- Frame of a window robot's track unit; 120,000 yearly. Keeps outside air from a 3,000 Pa vacuum.
- Datum: track's middle at the pad's face; x along, y off the glass, z toward the lid.
- Track: 94 long, 34 high, 18 wide, round axes (±30, 19).
- Drive shaft, 5 mm, at x -30, in a 9x5 bush, z -13 to -8; 0.5 N m peak.
- Idler pin, 4x22, at x 30, sliding -0.6 to +1; tensioner 9 wide, 2.4 thick, with a 7.5 mm spring, 29 N, seated at x -3.
- Gear pins, 3x20: (-36.1, 32.1), (-50.4, 27.4), ends z -12; gears from z -15.2.
- Motor plate: 2 thick, tongue 24.6, x -63.3, centred y 38.8.
- Lid closes at z 11, gear cover at z -13.
- Chassis: foam gasket 26.4x106.4 at y 7.3; 2.9 screws at x ±58.5, y 24; 2.5 mm locating pegs at x ±58.5, z 8.3, up to y 26.6.
- Main board rests at y 44.

Shaft, idler, gears and motor all need true positions to each other, so one moulding holds them. PA6 with 30 % glass is stiff enough for 2 mm walls.

The well is a deep box, 105 mm long outside and 22 mm wide inside, open to the glass and to the lid. Pulleys, track and tensioner go in from the lid's side. Draft is only 0.5 degrees, to keep the walls nearly parallel to the axles. The track has about 3.5 mm at its ends, enough for the idler's 1 mm of take-up.

The bush sits between six crush ribs, which grip it without needing an exact bore. The idler's boss has a slot for its travel, and a stayed fork takes the tensioner's spring. Blind bosses hold the gear pins, with narrow lands for the gears to run on.

Gusseted lugs carry the chassis screws and press the lower edge on the gasket. Two ribs rise to y 44 under the board.

The part in CadQuery (millimetres):

```python
"""Track housing."""

import math
import cadquery as cq


def polar(r, degrees, about=(0, 0)):
    return about[0] + r * math.cos(math.radians(degrees)), about[1] + r * math.sin(math.radians(degrees))


WALL = 2
THIN = 1.6
RIB = 1.2
FINE_DRAFT = 0.5  # degrees
GATE_ROOM = 0.6  # for the vestige of a gate
LEAD_IN = 0.3  # chamfer at the mouth of a seat
PILOT = {2.2: 1.75, 2.6: 2.05, 2.9: 2.3}  # holes for thread-forming screws
CLEAR = {2.2: 2.5, 2.6: 2.9, 2.9: 3.2, 3: 3.4}
BOSS = {2.2: 4.5, 2.6: 5.4, 2.9: 6}
FLOOR_Z = 4
FLOOR_TOP = FLOOR_Z + WALL
GASKET_SET = 1.3  # thickness of the track's foam gasket as squeezed
PULLEY_SPAN = 60
AXLE_Z = 19
HUB_L = 14
IDLER_HUB = (1.4, 8.3)
IDLER_SEAT = IDLER_HUB[1] + 0.2
TAKE_UP = (0.6, 1)  # the idler's pin slides back and out in its slots
LINK_T, LINK_W, LINK_TAIL, LINK_SHOULDER = 2.4, 9, 4, 17  # the tensioner lies between the idler pulley's two halves
TENSION_D = 7.5
TENSION_L = 16
ABUTMENT_X = PULLEY_SPAN / 2 - LINK_SHOULDER - TENSION_L
DRIVE_AT, IDLER_AT = (-PULLEY_SPAN / 2, AXLE_Z), (PULLEY_SPAN / 2, AXLE_Z)
WELL_L, WELL_W, WELL_TOP, WELL_R = 105, 22, 41.5, 5
WELL_Z = FLOOR_TOP + GASKET_SET
WELL_IN, WELL_OUT = WELL_W / 2, WELL_W / 2 + WALL
LID_SCREWS = [(47.4, 36.4), (-47.4, 36.4), (4, 27)]
LUG_X, LUG_Z, LUG_T, LUG_PEG = 58.5, 24, 2.6, 8.3
SHAFT_D = 5
MAIN_BUSH = (SHAFT_D, 9, 5)
CRUSH_RIBS, CRUSH_W, CRUSH_H, CRUSH = 6, 0.8, 0.2, 0.07  # ribs in the bushes' seats
IDLER_PIN, GEAR_PIN, PIN_PLAY = (4, 22), (3, 20), 0.05  # each pin lies captive between two blind seats
THRUST_Z = HUB_L / 2 + 0.2
OUT_MODULE, FINE_MODULE = 0.8, 0.6
OUT_TEETH, MIDDLE_TEETH, WHEEL_TEETH, PINION_TEETH = 24, 38, 26, 12  # 165 to 1
MIDDLE_WAY, WHEEL_WAY = 115, 198  # direction of each gear's axis from the one before
MIDDLE_AT = polar(OUT_MODULE * (OUT_TEETH + PINION_TEETH) / 2, MIDDLE_WAY, DRIVE_AT)
WHEEL_AT = polar(FINE_MODULE * (MIDDLE_TEETH + PINION_TEETH) / 2, WHEEL_WAY, MIDDLE_AT)
WORM_D = 7.2
WORM_Y = WHEEL_AT[1] + (FINE_MODULE * WHEEL_TEETH + WORM_D) / 2
GEAR_FOOT = -15.2
THRUST_D = 4.8  # the land that a gear runs on; its gate lies outside it
PIN_FOOT = -12
GEAR_EARS = [((-9.5, 19), (-22, 19)), ((-48, 50.5), (-48, 43)), ((-68, 21.5), (-59, 25))]  # screw, and root of its ear
MOTOR_X = -63.3
PLATE_T = 2
PLATE_H = 31
PLATE_TONGUE = 24.6
BOARD_Z = 44
BOARD_RIB = 3  # ribs on the track housings carry the board's middle


def lean(height, draft=FINE_DRAFT):
    return abs(height) * math.tan(math.radians(draft))


def rounded(w, h, r, at=(0, 0)):
    return cq.Sketch().push([at]).rect(w, h).reset().vertices().fillet(r).reset()


def belted(*circles):
    """The outline that a taut band takes round circles (centre, radius), given anticlockwise."""
    pairs = list(zip(circles, circles[1:] + circles[:1]))
    ways = [
        math.degrees(math.atan2(b[1] - a[1], b[0] - a[0]) - math.acos((ra - rb) / math.dist(a, b)))
        for (a, ra), (b, rb) in pairs
    ]
    first, r = circles[0]
    outline = cq.Workplane().moveTo(*polar(r, ways[-1], first))
    for ((a, ra), (b, rb)), before, way in zip(pairs, ways[-1:] + ways, ways):
        middle = before + (way - before) % 360 / 2
        outline = outline.threePointArc(polar(ra, middle, a), polar(ra, way, a)).lineTo(*polar(rb, way, b))
    return cq.Sketch().face(outline.close().val())


def drafted(outline, z0, z1, draft=FINE_DRAFT):
    """Extrudes an outline from z0 to z1; it narrows on the way by the draft."""
    body = cq.Workplane().placeSketch(outline).extrude(abs(z1 - z0), taper=draft)
    return (body if z1 > z0 else body.mirror("XY")).translate((0, 0, z0))


def slab(outline, z0, z1):
    return drafted(outline, z0, z1, 0)


def peg(spots, d, z0, z1, draft=FINE_DRAFT):
    """Round pegs from z0 to their free ends at z1, where they are d across; taken away, cored holes."""
    h, way = abs(z1 - z0), cq.Vector(0, 0, math.copysign(1, z1 - z0))
    feet = [cq.Vector(x, y, z0) for x, y in spots]
    if draft:
        pegs = [cq.Solid.makeCone(d / 2 + lean(h, draft), d / 2, h, foot, way) for foot in feet]
    else:
        pegs = [cq.Solid.makeCylinder(d / 2, h, foot, way) for foot in feet]
    return cq.Workplane().newObject(pegs)


def hole(spots, d, z0, z1):
    """Plain holes from their mouths at z0, with a lead-in chamfer."""
    return peg(spots, d, z0, z1, 0).add(peg(spots, d, z0, z0 + math.copysign(LEAD_IN, z1 - z0), 45))


def gear_room(grow):
    """Outlines of the deep part of the gear case: round the gears and the worm, and round the motor plate."""
    gears = belted((MIDDLE_AT, 12.6 + grow), ((MOTOR_X + 5.5, WORM_Y + 2.8), 3 + grow), (WHEEL_AT, 9.1 + grow))
    return gears, rounded(6 + 2 * grow, PLATE_H + 0.5 + 2 * grow, 0.4 + grow, (MOTOR_X + 2.8, WORM_Y))


def idler_slot(r):
    """Outline of the slot in which the idler's pin slides."""
    x, y = IDLER_AT
    return belted(((x - TAKE_UP[0], y), r), ((x + TAKE_UP[1], y), r))


def lugged_well():
    """The well with its two lugs for the chassis."""
    side, tip = WELL_L / 2, LUG_X + 5
    lug_top = LUG_Z + LUG_T + 2 * lean(WELL_IN)
    half = [(side, WELL_Z), (side, LUG_Z), (tip, LUG_Z), (tip, lug_top), (side, lug_top), (side, WELL_TOP)]
    points = half + [(-x, y) for x, y in reversed(half)]
    return (
        cq.Sketch()
        .polygon(points + points[:1])
        .vertices(">Y")
        .fillet(WELL_R)
        .reset()
        .vertices(">X or <X")
        .fillet(0.4)
        .reset()
        .vertices(cq.selectors.BoxSelector((-LUG_X, LUG_Z - 1, -1), (LUG_X, lug_top + 1, 1)))
        .fillet(WALL / 2)
        .reset()
    )


housing = slab(lugged_well(), -WELL_IN, -WELL_OUT)
for outline in gear_room(THIN):
    housing = housing.union(slab(outline, -WELL_IN, -WELL_OUT))
for screw, root in GEAR_EARS[1:]:
    housing = housing.union(slab(belted((screw, 3.6), (root, 3.6 + 0.5)), -WELL_IN, -WELL_OUT))
housing = housing.union(drafted(lugged_well(), -WELL_IN, WELL_IN))

# the well's room is open toward the glass
foot, top = WELL_Z - 2 * WELL_R, WELL_TOP - WALL
room = (
    cq.Sketch()
    .push([(0, (foot + top) / 2)])
    .rect(WELL_L - 2 * WALL, top - foot)
    .reset()
    .vertices(">Y")
    .fillet(WELL_R - WALL)
    .reset()
)
housing = housing.cut(drafted(room, WELL_IN, -WELL_IN).faces("<Z").edges().fillet(WALL / 2))

# the lugs' gussets and holes, and ribs under the main board
for end in (1, -1):
    foot = WELL_L / 2 - 1
    gusset = (
        cq.Workplane(origin=(0, 0, -WELL_OUT))
        .polyline([(end * foot, LUG_Z + 1), (end * (LUG_X + 4), LUG_Z + 1), (end * foot, LUG_Z + 12)])
        .close()
        .extrude(WALL)
    )
    lug = cq.Workplane("XZ", origin=(end * LUG_X, LUG_Z - 1, 0))
    screw_hole = lug.circle(CLEAR[2.9] / 2).extrude(-(LUG_T + 2))
    peg_slot = (
        cq.Workplane("XZ", origin=(end * LUG_X, LUG_Z - 1, 0))
        .placeSketch(rounded(2.8, 8, 1.3, (0, LUG_PEG + 2.6)))
        .extrude(-(LUG_T + 2))
    )
    board_rib = drafted(rounded(THIN, 4, 0.4, (end * BOARD_RIB, BOARD_Z - 2)), -WELL_OUT, WELL_IN)
    housing = housing.union(gusset).cut(screw_hole).cut(peg_slot).union(board_rib)

gear_screws = [screw for screw, _ in GEAR_EARS]
housing = (
    housing.union(peg(LID_SCREWS[:2], BOSS[2.6] + 1, -WELL_IN, WELL_IN))
    .union(peg(LID_SCREWS[2:], BOSS[2.6], -WELL_IN, WELL_IN))
    .cut(hole(LID_SCREWS, PILOT[2.6], WELL_IN, WELL_IN - 7.5))
    .cut(peg(LID_SCREWS, 2.8, -WELL_OUT, WELL_IN - 9))
    .union(peg(gear_screws, BOSS[2.6], -WELL_IN, -WELL_OUT + 8.5))
    .cut(hole(gear_screws, PILOT[2.6], -WELL_OUT, -WELL_OUT + 7.2))
)

# a seat in which crush ribs grip the main bush
bush_d, bush_l = MAIN_BUSH[1:]
seat_plane = cq.Plane(origin=(*DRIVE_AT, -WELL_OUT))
crush_ribs = (
    cq.Workplane(seat_plane)
    .polarArray(bush_d / 2, 0, 360, CRUSH_RIBS)
    .rect(CRUSH_W, CRUSH_W)
    .extrude(bush_l)
)
bush_seat = (
    cq.Workplane(seat_plane)
    .circle(bush_d / 2 + CRUSH_H)
    .extrude(bush_l)
    .cut(crush_ribs)
    .union(cq.Workplane(seat_plane).circle((bush_d - CRUSH) / 2).extrude(bush_l))
)
housing = (
    housing.union(peg([DRIVE_AT], bush_d + 2 * WALL, -WELL_IN, -THRUST_Z))
    .cut(bush_seat)
    .cut(peg([DRIVE_AT], bush_d - CRUSH, -WELL_OUT, -WELL_OUT + 2 * LEAD_IN, 45))
    .cut(peg([DRIVE_AT], SHAFT_D + 2, -WELL_OUT, 0, 0))
)

# a boss on the wall with the slot in which the idler's pin slides
pin_r = (IDLER_PIN[0] + PIN_PLAY) / 2
housing = (
    housing.union(slab(idler_slot(IDLER_PIN[0]), -WELL_IN, -IDLER_SEAT))
    .cut(slab(idler_slot(pin_r), -IDLER_SEAT, -IDLER_PIN[1] / 2))
    .cut(drafted(idler_slot(pin_r + LEAD_IN), -IDLER_SEAT, -IDLER_SEAT - LEAD_IN, 45))
)

# the fork that the tensioner's spring stands on, and its two stays
fork = rounded(WALL + 0.4, LINK_W + 2, 0.6, (ABUTMENT_X - WALL / 2 - 0.2, AXLE_Z))
notch = rounded(3 * WALL, LINK_TAIL + 0.5, 0.3, (ABUTMENT_X - 1, AXLE_Z))
housing = housing.union(drafted(fork, -WELL_IN, TENSION_D / 2 + 1))
housing = housing.cut(drafted(notch, TENSION_D / 2 + 1, -LINK_T / 2 - 0.2))
stay_r = RIB / 2 + lean(TENSION_D / 2 + WELL_IN)
for side in (-1, 1):
    y = AXLE_Z + side * (LINK_W + 0.4) / 2
    stay = belted(((ABUTMENT_X - 1.4, y), stay_r), ((ABUTMENT_X - 7, y), stay_r))
    housing = housing.union(drafted(stay, -WELL_IN, TENSION_D / 2))

gear_pins = [MIDDLE_AT, WHEEL_AT]
housing = (
    housing.union(peg(gear_pins, GEAR_PIN[0] + 2 * WALL, -WELL_OUT, GEAR_FOOT + 0.2 + GATE_ROOM))
    .union(peg(gear_pins, THRUST_D, GEAR_FOOT + 0.2 + GATE_ROOM, GEAR_FOOT + 0.2, 0))
    .cut(hole(gear_pins, GEAR_PIN[0] + PIN_PLAY, GEAR_FOOT + 0.2, PIN_FOOT))
)

# the way for the motor's can
motor_start = MOTOR_X + PLATE_T + 0.1
motor_way = rounded(20, PLATE_TONGUE + 0.2 + 2 * lean(WALL), 0.3, (motor_start - 10, WORM_Y))
housing = housing.cut(drafted(motor_way, -WELL_OUT, -WELL_IN))

result = housing
```
